This is the lower half of a desk figure's round body, and everything else hangs on it or sits in it. From the rim's centre (mm, z up, face to -y), a deck of 60 radius rests on the rim, with a lip of 57.6 radius reaching 2.5 down and M3 screws at radius 52.5, at -113 and 80 degrees; leg flanges, 12.5 x 11 x 1.2, take M3 screws at (±34.9, 0, -25.3) on faces rising 20 degrees outward; 2 mm arm wires enter square to the skin at (±52.2, -12, -14.8), each with a 7.4 eye clamped 11.5 inside; a 58 x 32.4 cell holder sits at y 25, z -15, screwed at (-14, 17.5) and (14, 32.5); an M6 toggle, case 13.2 x 7.9, with a round 13.5 plate under its nut outside, points 21 degrees forward of down at (0, -38, -26); two 6.4 x 5 sockets stand at (±14, -9, -16), a 3.4 sleeved fuse lies at (-29, 0, -9.5), and a 48 spigot plugs the bottom at z -28.5. Each leg pushes up with 50 N; indoors, 50 a year.

Fifty a year will not pay for a mould, and this piece is full of pockets at odd angles, so it is sintered in PA12, rim up, then sanded and painted. The skin is a 1.8 mm bowl. A 2.4 mm rib runs from hip to hip and ties the two leg bosses together, and two more run aft under the holder's screws.

Each leg flange sits in a pocket with 0.3 mm of play all round, so one screw holds it and it cannot turn. The toggle's case has a pocket for the same reason. The arm slots are 2.6 x 8 mm, so the 7.4 mm eye passes edge-on to its anchor block. Screws go into brass inserts, melted into 4 mm holes 6 mm deep.

The sockets stand in cradles, slit so that their leads go in sideways, and the fuse snaps into a clip on the hip rib. An 8 mm key at the back lets the deck sit down only when it faces forward.

The part in CadQuery (millimetres):

```python
"""Lower shell. Its origin is the rim's centre, in the seam with the deck; only SEAM_Z and HIP_Z count from the ground."""

import math
import cadquery as cq

WALL = 1.8  # of head, deck and lower shell
SLIP = 0.3  # play at each side of a sintered fit
SNUG = 0.2  # the same, round a bought wire, lens or bush, or filled with glue
LEAD_IN = 0.4
INSERT_D = 4
INSERT_DEPTH = 6
BODY_R = 60
SEAM_Z = 99
SEAM_BREAK = 0.3
BOWL_R, BOWL_FLAT_R, BOWL_DEPTH = 34.5, 26, 28.5  # the side is one arc, tangent to a flat bottom
BOWL_CENTRE = BOWL_R - BOWL_DEPTH  # of that arc, above the seam
LIP_R, LIP_T, LIP_H = 57.6, 1.3, 2.5  # the deck's lip pilots it in the shell
DECK_SCREW_R = 52.5
DECK_BOSS_D = 7
DECK_SCREW_ANGLES = (-113, 80)  # not opposite, so that they fit one way only
RIB_T = 2.4  # of the ribs that tie the hips together and bear the cells
DOME_SPIGOT_R = 24
KEY_W = 8
SHRINK_T = 0.3
LEG_X = 31
HIP_Z, HIP_TILT = 57, 12
BRACKET_T = 1.2
BRACKET_W = 11
BRACKET_H = 14.4
FLANGE_L = 12.5
FLANGE_HOLE_X = 8
FLANGE_TILT = 8  # off square, so that a straight driver passes knee and foot on the way to its screw
HIP_BOSS_D, HIP_BOSS_H = 9, 7.5
SHOULDER_AHEAD, SHOULDER_DROP = 13, 37
CORE_D = 2
LOOP_R = 2.7
LOOP_IN = 11.5
ANCHOR_W, ANCHOR_H, ANCHOR_END = 9, 7.5, 4.5
INSERT_HEAD_T = 0.5
SWITCH_TILT, SWITCH_SPOT, SWITCH_PANEL, SWITCH_POCKET = 21, 0.5, 4, 1.5
BUSH_D = 6
SWITCH_HOLE = BUSH_D + 2 * SNUG
CASE_L, CASE_W, CASE_H = 13.2, 7.9, 9.7
PLATE_D = 13.5
HOLDER_Y = 25
HOLDER_Z = -15
HOLDER_HOLES = ((-14, -7.5), (14, 7.5))
HOLDER_BOSS_D = 8
HOLDER_BOSS_H = 7.5
SOCKET_W = 6.4
SOCKET_H = 5
SOCKET_X, SOCKET_Y, SOCKET_Z = 14, -9, -16  # both stand mouth up, with a finger's room all round their plugs
CRADLE_H, CRADLE_SLIT = 6, 3.6
FUSE_D = 2.8
FUSE_X = -29
FUSE_RISE = 5.5
FUSE_CLIP_L, FUSE_CLIP_T, FUSE_CATCH = 6, 0.9, 0.35


def sin(degrees):
    return math.sin(math.radians(degrees))


def cos(degrees):
    return math.cos(math.radians(degrees))


def facing(origin, bearing, rise):
    """A place whose z points along that bearing and rise, with its x uphill."""
    out = cq.Vector(cos(bearing) * cos(rise), sin(bearing) * cos(rise), sin(rise))
    uphill = cq.Vector(-cos(bearing) * sin(rise), -sin(bearing) * sin(rise), cos(rise))
    return cq.Location(cq.Plane(origin, uphill, out))


def on_bowl(bearing, drop):
    """A place on the lower shell's skin, z outward; heights count from the seam."""
    r = BOWL_FLAT_R + BOWL_R * cos(drop)
    return facing((r * cos(bearing), r * sin(bearing), BOWL_CENTRE - BOWL_R * sin(drop)), bearing, -drop)


SIDES = (1, -1)
SHOULDER = {s: on_bowl(-90 + s * (90 - SHOULDER_AHEAD), SHOULDER_DROP) for s in SIDES}
LOOP_SEAT = cq.Location((-CORE_D / 2 - INSERT_HEAD_T, -LOOP_R, -LOOP_IN), (0, 90, 0))  # from a shoulder: the face under the head of the anchor's insert
HIP = {s: cq.Location((0, 0, 0), (0, 0, 90 - 90 * s)) * cq.Location((LEG_X, 0, HIP_Z - SEAM_Z), (0, -HIP_TILT, 0))
       for s in SIDES}  # x along the screw, outward
FLANGE = cq.Location((-BRACKET_T / 2, 0, BRACKET_H), (0, -FLANGE_TILT, 0))  # from a hip: the bend's outer corner, x along the flange
FLANGE_SEAT = FLANGE * cq.Location((FLANGE_HOLE_X, 0, 0), (180, 0, 0))  # the face that the bracket bears on
SWITCH_SEAT = on_bowl(-90, 90 - SWITCH_TILT) * cq.Location((0, 0, -SWITCH_SPOT))
DECK_SCREWS = [cq.Location((0, 0, 0), (0, 0, a)) * cq.Location((DECK_SCREW_R, 0, 0)) for a in DECK_SCREW_ANGLES]
HOLDER_SCREWS = [(x, HOLDER_Y + y) for x, y in HOLDER_HOLES]
SOCKET_FEET = [(s * SOCKET_X, SOCKET_Y) for s in SIDES]  # of the eyes' socket and the cells'


def bowl(inset=0.0):
    """The lower shell as a solid, with its skin moved in by inset."""
    r = BOWL_R - inset
    return (
        cq.Workplane("XZ")
        .moveTo(0, BOWL_CENTRE - r)
        .lineTo(BOWL_FLAT_R, BOWL_CENTRE - r)
        .threePointArc((BOWL_FLAT_R + r * cos(45), BOWL_CENTRE - r * sin(45)), (BOWL_FLAT_R + r, BOWL_CENTRE))
        .lineTo(0, BOWL_CENTRE)
        .close()
        .revolve(360, (0, 0, 0), (0, 1, 0))
    )


def placed(body, places):
    """Copies of a body, one at each place."""
    return cq.Workplane("XY").newObject([shape.moved(place) for place in places for shape in body.vals()])


def insert_hole():
    """An insert's hole down from z = 0, with its mouth chamfered."""
    r = INSERT_D / 2
    return (
        cq.Workplane("XZ")
        .polyline([(0, 0), (r + LEAD_IN, 0), (r, -LEAD_IN), (r, -INSERT_DEPTH), (0, -INSERT_DEPTH)])
        .close()
        .revolve(360, (0, 0, 0), (0, 1, 0))
    )


shoulder_seats = [SHOULDER[s] * LOOP_SEAT for s in SIDES]
hip_seats = [HIP[s] * FLANGE_SEAT for s in SIDES]

# bosses of the deck screws
deck_boss = (
    cq.Workplane("XY").circle(DECK_BOSS_D / 2).extrude(-BOWL_DEPTH)
    .union(cq.Workplane("XY", origin=(DECK_BOSS_D / 2, 0, -LIP_H - 0.5)).rect(DECK_BOSS_D, DECK_BOSS_D).extrude(-BOWL_DEPTH))
)
# anchors of the arms
anchor = cq.Workplane("XY").center((ANCHOR_END - LOOP_IN) / 2, 0).rect(LOOP_IN + ANCHOR_END, ANCHOR_W).extrude(-ANCHOR_H)
# pads and bosses over the hip brackets
hip_boss = (
    cq.Workplane("XY").circle(HIP_BOSS_D / 2).extrude(-HIP_BOSS_H)
    .union(cq.Workplane("XY", origin=(FLANGE_L / 2 - FLANGE_HOLE_X, 0, 0)).box(FLANGE_L + 2 * WALL, BRACKET_W + 2 * WALL, 2 * WALL))
)
switch_block = (
    cq.Workplane(cq.Plane(SWITCH_SEAT))
    .rect(CASE_L + 2 * WALL, CASE_W + 2 * WALL)
    .extrude(-SWITCH_PANEL - SWITCH_POCKET)
)

rib_h = HOLDER_Z + BOWL_DEPTH - WALL - SLIP  # clear of the dome's spigot
holder = cq.Workplane("XY", origin=(0, 0, HOLDER_Z))
# rib from hip to hip
hip_rib = holder.rect(2 * BODY_R, RIB_T).extrude(-rib_h)
# ribs and bosses under the cell holder
holder_ribs = (
    cq.Workplane("XY", origin=(0, 0, HOLDER_Z))
    .pushPoints([(x, BODY_R / 2) for x, _ in HOLDER_SCREWS])
    .rect(RIB_T, BODY_R)
    .extrude(-rib_h)
)
holder_bosses = (
    cq.Workplane("XY", origin=(0, 0, HOLDER_Z))
    .pushPoints(HOLDER_SCREWS)
    .circle(HOLDER_BOSS_D / 2)
    .extrude(-HOLDER_BOSS_H)
)
# webs from the rib to the sockets' cradles
web_l = -SOCKET_Y - SOCKET_H / 2 - WALL / 2
webs = (
    cq.Workplane("XY", origin=(0, 0, HOLDER_Z))
    .pushPoints([(x, -web_l / 2) for x, _ in SOCKET_FEET])
    .rect(RIB_T, web_l)
    .extrude(-rib_h / 2)
)

# the cradles
cradle_top = (0, 0, SOCKET_Z + CRADLE_H)
cradles = (
    cq.Workplane("XY", origin=cradle_top)
    .pushPoints(SOCKET_FEET)
    .rect(SOCKET_W + 2 * WALL, SOCKET_H + 2 * WALL)
    .extrude(-CRADLE_H - rib_h / 3)
)
sockets = (
    cq.Workplane("XY", origin=cradle_top)
    .pushPoints(SOCKET_FEET)
    .rect(SOCKET_W + 2 * SNUG, SOCKET_H + 2 * SNUG)
    .extrude(-CRADLE_H)
)
# slit, through which the leads go in sideways
slits = (
    cq.Workplane("XY", origin=cradle_top)
    .pushPoints([(x, y - SOCKET_H / 2) for x, y in SOCKET_FEET])
    .rect(CRADLE_SLIT, 2 * SOCKET_H)
    .extrude(-2 * CRADLE_H)
)

# clip of the fuse, on the rib
r = FUSE_D / 2 + SHRINK_T
fuse_clip = (
    cq.Workplane("YZ", origin=(FUSE_X, 0, HOLDER_Z + FUSE_RISE))
    .polyline([(0, -r), (RIB_T / 4, -r), (RIB_T / 4, -FUSE_RISE), (r, -FUSE_RISE), (r, r / 3), (r - FUSE_CATCH, r * 0.75), (r, r * 1.3),
               (r + FUSE_CLIP_T, r * 1.3), (r + FUSE_CLIP_T, -FUSE_RISE - WALL), (0, -FUSE_RISE - 2 * WALL)])
    .mirrorY()
    .extrude(FUSE_CLIP_L / 2, both=True)
)
# key, on which the deck's lip stands high unless the face looks forward
key = cq.Workplane("XY", origin=(0, LIP_R, -SEAM_BREAK)).rect(KEY_W, 2 * LIP_T).extrude(-LIP_H - WALL)

fittings = (
    hip_rib
    .union(placed(deck_boss, DECK_SCREWS))
    .union(placed(anchor, shoulder_seats))
    .union(placed(hip_boss, hip_seats))
    .union(switch_block)
    .union(holder_ribs)
    .union(holder_bosses)
    .union(webs)
    .union(cradles)
    .cut(sockets)
    .cut(slits)
    .union(fuse_clip)
    .union(key)
    .intersect(bowl(WALL / 2))
)

shell = (
    bowl()
    .cut(cq.Workplane("XY").rect(3 * BODY_R, 3 * BODY_R).extrude(BODY_R))
    .faces(">Z").edges().chamfer(SEAM_BREAK)
    .cut(bowl(WALL))
    .cut(cq.Workplane("XY").circle(LIP_R + SLIP).extrude(-LIP_H - 0.5))
    .cut(cq.Workplane("XY", origin=(0, 0, -BOWL_DEPTH)).circle(DOME_SPIGOT_R + SLIP).extrude(WALL))
    .union(fittings)
)

# pockets that clock the brackets
bracket_pocket = cq.Workplane("XY").center(FLANGE_L / 2, 0).rect(FLANGE_L + 2 * SLIP, BRACKET_W + 2 * SLIP).extrude(-2 * WALL)
shell = shell.cut(placed(bracket_pocket, [HIP[s] * FLANGE for s in SIDES]))

# the slot, at a shoulder, that the core's eye passes
loop_slot = (
    cq.Workplane("XY")
    .box(CORE_D + 2 * SLIP, 2 * LOOP_R + CORE_D + 2 * SLIP, 4 * WALL)
    .edges("|Z").fillet(0.5)
    .translate((0, -LOOP_R, 0))
)
shell = shell.cut(placed(loop_slot, [SHOULDER[s] for s in SIDES]))

shell = (
    shell
    .cut(cq.Workplane(cq.Plane(SWITCH_SEAT)).circle(PLATE_D / 2 + SLIP).extrude(WALL))
    .cut(cq.Workplane(cq.Plane(SWITCH_SEAT)).circle(SWITCH_HOLE / 2).extrude(-SWITCH_PANEL))
    # pocket that keeps the switch from turning
    .cut(cq.Workplane(cq.Plane(SWITCH_SEAT)).workplane(offset=-SWITCH_PANEL)
         .rect(CASE_L + 2 * SLIP, CASE_W + 2 * SLIP).extrude(-CASE_H))
)

holder_seats = [cq.Location((x, y, HOLDER_Z)) for x, y in HOLDER_SCREWS]
shell = shell.cut(placed(insert_hole(), shoulder_seats + hip_seats + DECK_SCREWS + holder_seats))

result = shell
```
